This is the lower half of a mower's IPX6 chassis, 60,000 a year, by whose tail one hand carries all 9.9 kg; x is left, y rear, z up, in mm from the ground under the axle. Outside it takes two 42 mm gearmotors at y 0, z 104, seated at x ±131 on four screws 40 apart, a beam 30 high rocking 2.8° on an M8 insert at y −310.6, z 109, charging contacts at ±28/121, and a 16 mm grommet at the rear, x −76, z 116. A shell that gives in a bump and can be lifted covers it; the shell's rear panel reaches down to z 72 and must be stopped at x ±60, y 130. Inside go a 68x96x41 battery at 0/0, clamped at ±17/±59, a 190x78 board upright at y 84, a computer on ±43/−77 and ±43/−117, and at 0/−185 a 70 mm motor cup with two 5 mm keys, sliding 30 through the floor in a 92 mm bellows; the lid closes at z 144 on 4 mm cord, and the cutter's guard rises to z 73.

One open box has to be watertight and hold every heavy part in line, so it is a single injection moulding in PP-GF30, with 4 mm walls and 1.5° of draft. The floor's underside is at z 74, just above the guard's highest position.

The cord's groove runs outside the wall and the 14 lid screws stand outside the groove, so no screw hole leads into the dry room. Each gearmotor passes through a 42.8 mm bore in a thickened pad that ends at x ±131. The motor cup's guide is 41 mm tall and carries the cup's taper and keyways with 0.4 mm of clearance, and a collar round it takes the bellows.

Ribs form the battery bay, the motor saddles and the main board's slots. Two more ribs at the nose back the beam when a caster meets a kerb; the undersides of the two foremost screw lugs, at z 126.5, stop it at the end of its rock. The carrying handle is a deep rib behind the rear wall, with 23 mm for the fingers at its lower edge. Carried by it, the mower hangs nose down, so the 97 N bend the handle across its mean thickness of 4.5 mm: 97 x 120 / 4 / (60 x 4.5² / 6) = 14 MPa. PP-GF30 breaks at about 70 MPa, so the handle also holds in a jerk of three times the weight, at 43 MPa. That is why it is 5 mm thick at the top: at 3.8 mm the steady lift would give 27 MPa, and the same jerk 80 MPa, which would break it. The thicker handle comes close to the lugs of the charging contacts, so the contacts' arms are 6 mm wide between lug and handle; beside arms of 3 mm the mould's steel would be only 0.7 mm thick.

The part in build123d (millimetres):

```python
"""Tub."""

import math
from build123d import *

SEAM = 0.8
CORNER_R, ROOT_R = 1.5, 1  # in the mouldings: between two walls, and at the root of a rib or boss
PANEL_TOP = 174
PANEL_EDGE = [(163, PANEL_TOP - SEAM, 2), (150, 155, 10), (147, 72, 20)]  # (x, z)
AXLE_Z = 104
DISC_Y = -185
WALL = 4
FLOOR_Z = 74
RIM_Z = 144
FLOOR = FLOOR_Z + WALL
TUB, TUB_DRAFT = [(118, 105, 28), (118, -70, 40), (100, -105, 40), (100, -250, 30), (62, -300, 20)], 1.5
CORD, GROOVE_Z, LIP = 4, 138, 6.6
LID_SCREWS, LUG, LUG_Z = [(60, 114.5), (127.5, 62), (127.5, -48), (109.5, -130), (109.5, -195), (88.6, -280.7), (45, -309.5)], 9, 126.5
PILOT, SMALL_PILOT = 3.2, 2.3  # for thread-forming screws of 3.9 and 2.9
CONTACT, CONTACT_FACE, CONTACT_SIZE = (28, 121), 133.5, (16, 23, 0.6, 1.8)  # width, height, thickness, radius
BATTERY = (68, 96, 41)
CLAMP_SCREW = (17, 59)
CLAMP_Z = 93
BOARD_Y, BOARD_Z, BOARD, BOARD_STAY, LAMINATE = 84, 80, (190, 78), 32, 1.6
VISION_Z, VISION_SCREWS = 88, [(43, -77), (43, -117)]
CHARGER_GROMMET = (-76, 116)
GROMMET_HOLE = 16
HANDLE, HANDLE_Z = [(36, 129), (60, 127.4)], 84
PAD_X = 131
PAD_SCREW = 20
GEARBOX_D = 42
BEAM_Z = 109
BEAM_HEIGHT = 30
PIVOT_Y = -310.6
PIVOT_INSERT = (8, 10.2, 12.7)
GUIDE_TOP = 115
CUP_D = 70
COLLAR_R = 46


def tan(degrees):
    return math.tan(math.radians(degrees))


def both(half):
    """A left half and its mirror image."""
    return list(half) + [(-p[0], *p[1:]) for p in reversed(half) if p[0]]


def rectangle(x0, x1, y0, y1, r=0):
    return [(x0, y0, r), (x1, y0, r), (x1, y1, r), (x0, y1, r)]


def outline(corners, z=0, grow=0):
    """The closed wire through corners (x, y, radius) at height z, grown outward."""
    points, count = [Vector(c[0], c[1], z) for c in corners], len(corners)
    sense = math.copysign(1, sum(points[k - 1].cross(points[k]).Z for k in range(count)))
    ways = [(points[k] - points[k - 1]).normalized() for k in range(count)]
    runs = []
    for k, corner in enumerate(corners):
        a, b = ways[k], ways[(k + 1) % count]
        out = Vector(a.Y + b.Y, -a.X - b.X) * (sense / (1 + a.dot(b)))
        point, turn = points[k] + out * grow, math.atan2(a.cross(b).Z * sense, a.dot(b))
        if len(corner) > 2 and corner[2] and abs(turn) > 1e-4:
            r = max(corner[2] + math.copysign(1, turn) * grow, 0.4)
            leg = r * math.tan(abs(turn) / 2)
            runs.append((point - a * leg, point + (b - a).normalized() * (r / math.cos(turn / 2) - r), point + b * leg))
        else:
            runs.append((point,))
    edges = []
    for run, following in zip(runs, runs[1:] + runs[:1]):
        edges += [Edge.make_three_point_arc(*run)] if len(run) > 1 else []
        edges.append(Edge.make_line(run[-1], following[0]))
    return Wire(edges)


def ruled(*wires):
    return Solid.make_loft(list(wires), ruled=True)


def prism(corners, z0, z1, grow=0, draft=0):
    """The outline from z0 to z1, narrowing toward z1 by the draft angle."""
    if not draft:
        return Solid.extrude(Face(outline(corners, z0, grow)), (0, 0, z1 - z0))
    return ruled(outline(corners, z0, grow), outline(corners, z1, grow - abs(z1 - z0) * tan(draft)))


def section(profile):
    """A sketch of corners (r, z, radius) in the XZ plane."""
    return Face(Plane.XZ * outline(profile))


def turned(profile, at=(0, 0, 0)):
    return Pos(*at) * Solid.revolve(section(profile), 360, Axis.Z)


def pin(x, y, z0, z1, d, draft=0):
    """A round of diameter d at z0 that narrows toward z1."""
    return turned([(0, z0), (d / 2, z0), (d / 2 - abs(z1 - z0) * tan(draft), z1), (0, z1)], (x, y, 0))


def tube(x, y, z0, z1, outside, inside, draft=0.5):
    """A ring that stands on z0 and thins toward z1."""
    lean = abs(z1 - z0) * tan(draft)
    return turned([(inside / 2, z0), (outside / 2, z0), (outside / 2 - lean, z1), (inside / 2 + lean, z1)], (x, y, 0))


def rib(a, b, z0, z1, thick, draft=0.5):
    """A rib from a to b that stands on z0."""
    (x0, y0), (x1, y1) = a, b
    length = math.hypot(x1 - x0, y1 - y0)
    return Pos(x0, y0) * Rot(0, 0, math.degrees(math.atan2(y1 - y0, x1 - x0))) * prism(rectangle(0, length, -thick / 2, thick / 2), z0, z1, 0, draft)


def pairs(places):
    """Each place on the left and on the right."""
    return [(side * p[0], *p[1:]) for p in places for side in (1, -1)]


def sharp_edges(shape, inside):
    """The edges of a solid at which two faces meet in an inside corner, or in an outside one."""
    sides = {}
    for face in shape.faces():
        for edge in face.edges():
            sides.setdefault(edge, []).append((face.normal_at(edge @ 0.5), edge % 0.5))
    turn = lambda one, other: one[0].cross(other[0]).dot(one[1])
    return ShapeList(edge for edge, pair in sides.items() if len(pair) == 2 and turn(*pair) * (-1 if inside else 1) > 0.3)


def rounded(room, r, mouth):
    """The room of a pocket with its corners rounded, but for those at the height of its mouth."""
    return room.fillet(r, [edge for edge in sharp_edges(room, False) if abs(edge.center().Z - mouth) > 0.01])


ALONG_X = Plane.YZ  # outlines in (y, z), heights along +x
FORWARD = Plane.XZ  # outlines in (x, z), heights along -y


def tub_form(depth):
    body = prism(both(TUB), RIM_Z + depth, FLOOR_Z + depth, -depth, TUB_DRAFT)
    return body.fillet(7 - depth, body.faces().sort_by(Axis.Z)[0].edges())


def band(z0, z1, middle, width, draft):
    """A ring that follows the tub's rim, so far outside its wall, and thins toward z1."""
    return prism(both(TUB), z0, z1, middle + width / 2, draft) - prism(both(TUB), z0, z1, middle - width / 2, -draft)


def cup_form(top, bottom, grow, draft=0.5):
    """The motor cup's outside with its two keys; the guide in the tub has the same taper."""
    return pin(0, 0, top, bottom, CUP_D + 2 * grow, draft) + prism(rectangle(-CUP_D / 2 - 2.5, CUP_D / 2 + 2.5, -2.5, 2.5), top, bottom, grow, draft)


def pad_screws():
    return [(y, z) for y in (PAD_SCREW, -PAD_SCREW) for z in (PAD_SCREW, -PAD_SCREW)]


wall_x, front, outside, room = TUB[0][0] - 2.5, -TUB[-1][1] - 2, tub_form(0), tub_form(WALL)
clamp_screws = pairs([CLAMP_SCREW, (CLAMP_SCREW[0], -CLAMP_SCREW[1])])
with BuildPart() as tub:
    add(outside)
    # Rim with its screw lugs; the arms of the charging contacts back them against the dock; two fins stop the rear panel
    add(ruled(*(outline(both(TUB), z, grow) for z, grow in ((RIM_Z, LIP), (GROOVE_Z - 2, LIP - 0.2), (GROOVE_Z - 3.4, -1)))))
    add([pin(x, y, RIM_Z, LUG_Z, LUG, 1) for x, y in pairs(LID_SCREWS + [CONTACT])])
    add([rib((x, TUB[0][1] - 2), (x, CONTACT_FACE - sum(CONTACT_SIZE[2:])), RIM_Z, LUG_Z + 1, 3) for x, y in pairs([CONTACT])])
    add([rib((x, TUB[0][1] - 6), (x, 130), RIM_Z, PANEL_EDGE[-1][1] - 1, 4) for x, y in pairs(LID_SCREWS[:1])])
    # Carrying handle between the fins, 5 thick at the top, with 23 of room for the fingers; it ends so high that a hand lifts the shell first
    add(prism([(x, y + 1.9) for x, y in both(HANDLE[::-1])] + [(x, y - 3.1) for x, y in both(HANDLE[::-1])[::-1]], RIM_Z, HANDLE_Z, 0, 0.5))
    # The contacts' arms are wider between lug and handle, so that no thin steel stands there in the mould
    add([rib((x, y), (x, HANDLE[0][1]), RIM_Z, LUG_Z, 6) for x, y in pairs([CONTACT])])
    # Pads for the gearmotors; the boss of the beam's pivot, and the ribs that the beam bears on when a caster meets a kerb
    for side in (1, -1):
        add([ALONG_X * pin(0, AXLE_Z, side * wall_x, side * PAD_X, GEARBOX_D + 7.6, 1)]
            + [ALONG_X * pin(y, AXLE_Z + z, side * wall_x, side * PAD_X, 8.8, 1) for y, z in pad_screws()])
    add([FORWARD * pin(0, BEAM_Z, front, -PIVOT_Y, 19, 1), FORWARD * tube(0, BEAM_Z, front, -PIVOT_Y, 32, 26, 1)])
    add([rib((x, 1 - front), (x, PIVOT_Y), RIM_Z - 1, BEAM_Z - BEAM_HEIGHT / 2 - 2, 4) for x, y in pairs(LID_SCREWS[-1:])])
    fillet([edge for edge in sharp_edges(tub.part, True) if outside.is_inside(edge.center(), 0.01)], ROOT_R)
    add([room, rounded(band(RIM_Z, GROOVE_Z, CORD / 2, CORD + 0.4, 1).solid(), CORNER_R, RIM_Z)], mode=Mode.SUBTRACT)
    # Guide of the motor cup, and the collar for the bellows
    add([pin(0, DISC_Y, FLOOR, GUIDE_TOP, CUP_D + 6.6, 0.5), prism(rectangle(-41, 41, DISC_Y - 5.6, DISC_Y + 5.6, 2), FLOOR, GUIDE_TOP, 0, 0.5),
         tube(0, DISC_Y, FLOOR, FLOOR + 9, 2 * COLLAR_R, 2 * COLLAR_R - 5)])
    # Battery bay, saddles for the gearmotors, and floor ribs
    add(prism(rectangle(-BATTERY[0] / 2, BATTERY[0] / 2, -BATTERY[1] / 2, BATTERY[1] / 2, 6), FLOOR, FLOOR + 12, 2.8, 1)
        - prism(rectangle(-BATTERY[0] / 2, BATTERY[0] / 2, -BATTERY[1] / 2, BATTERY[1] / 2, 6), FLOOR, FLOOR + 12, 0.3, -1))
    add([rib((x, -22), (x, 22), FLOOR, AXLE_Z - 12, 2.6) - ALONG_X * pin(0, AXLE_Z, x - 5, x + 5, GEARBOX_D + 0.4) for x in (92, -92)])
    add([rib((side * x0, y0), (side * x1, y1), FLOOR - 1, FLOOR + 9, 2.6) for side in (1, -1) for x0, y0, x1, y1 in
         ((35.5, 36, 114, 36), (35.5, -36, 114, -36), (66, -36, 66, -245), (66, -130, 96, -130), (66, -185, 96, -185), (45, -245, 45, -296))] + [rib((-96, -245), (96, -245), FLOOR - 1, FLOOR + 9, 2.6)])
    # Posts and stays of the main board
    for side in (1, -1):
        edge = side * BOARD[0] / 2
        add([prism(rectangle(edge - side * 4, edge + side * 3.5, BOARD_Y - 3.3, BOARD_Y + 3.3), FLOOR, BOARD_Z + 48, 0, 0.5),
             rib((edge, BOARD_Y), (side * 114, BOARD_Y), FLOOR - 1, BOARD_Z + 40, 2.6),
             rib((side * BOARD_STAY, BOARD_Y + LAMINATE / 2), (side * BOARD_STAY, TUB[0][1] - 2.6), FLOOR - 1, BOARD_Z + 50, 2.6)])
    # Bosses, and the roots of all that stands in the tub
    add([pin(x, y, FLOOR, CLAMP_Z, 8.4, 1) for x, y in clamp_screws] + [pin(x, y, FLOOR, VISION_Z, 6.6, 1) for x, y in pairs(VISION_SCREWS)])
    fillet([edge for edge in sharp_edges(tub.part, True) if FLOOR - 0.1 < edge.center().Z < GROOVE_Z and room.is_inside(edge.center())], ROOT_R)
    # The guide's bore; its mouth is chamfered, and clears the root of the cup's flange
    add([Pos(0, DISC_Y) * bore for bore in (cup_form(GUIDE_TOP, FLOOR_Z, 0.4), cup_form(GUIDE_TOP, GUIDE_TOP - 1.2, 1.4, 45))], mode=Mode.SUBTRACT)
    # Slots of the main board, and the pilot holes
    add([prism(rectangle(side * (BOARD[0] / 2 - 6), side * (BOARD[0] / 2 + 0.5), BOARD_Y - LAMINATE / 2, BOARD_Y + LAMINATE / 2), BOARD_Z, BOARD_Z + 50, 0.1, -0.5) for side in (1, -1)], mode=Mode.SUBTRACT)
    holes = [pin(x, y, RIM_Z, LUG_Z + 3, PILOT, 0.5) for x, y in pairs(LID_SCREWS + [CONTACT])]
    holes += [pin(x, y, CLAMP_Z, FLOOR, PILOT, 0.5) for x, y in clamp_screws] + [pin(x, y, VISION_Z, FLOOR, SMALL_PILOT, 0.5) for x, y in pairs(VISION_SCREWS)]
    for side in (1, -1):
        holes += [ALONG_X * pin(0, AXLE_Z, side * PAD_X, side * (wall_x - 6), GEARBOX_D + 0.8, 0.6), ALONG_X * pin(0, AXLE_Z, side * PAD_X, side * (PAD_X - 1), GEARBOX_D + 1.6, 30)]
        holes += [ALONG_X * pin(y, AXLE_Z + z, side * PAD_X, side * (wall_x + 2), PILOT, 0.5) for y, z in pad_screws()]
    holes.append(FORWARD * pin(*CHARGER_GROMMET, WALL + 2 - TUB[0][1], -TUB[0][1], GROMMET_HOLE, -0.5))
    add(holes + [FORWARD * pin(0, BEAM_Z, -PIVOT_Y, -PIVOT_Y - PIVOT_INSERT[2] - 1, PIVOT_INSERT[1])], mode=Mode.SUBTRACT)

result = tub.part
```
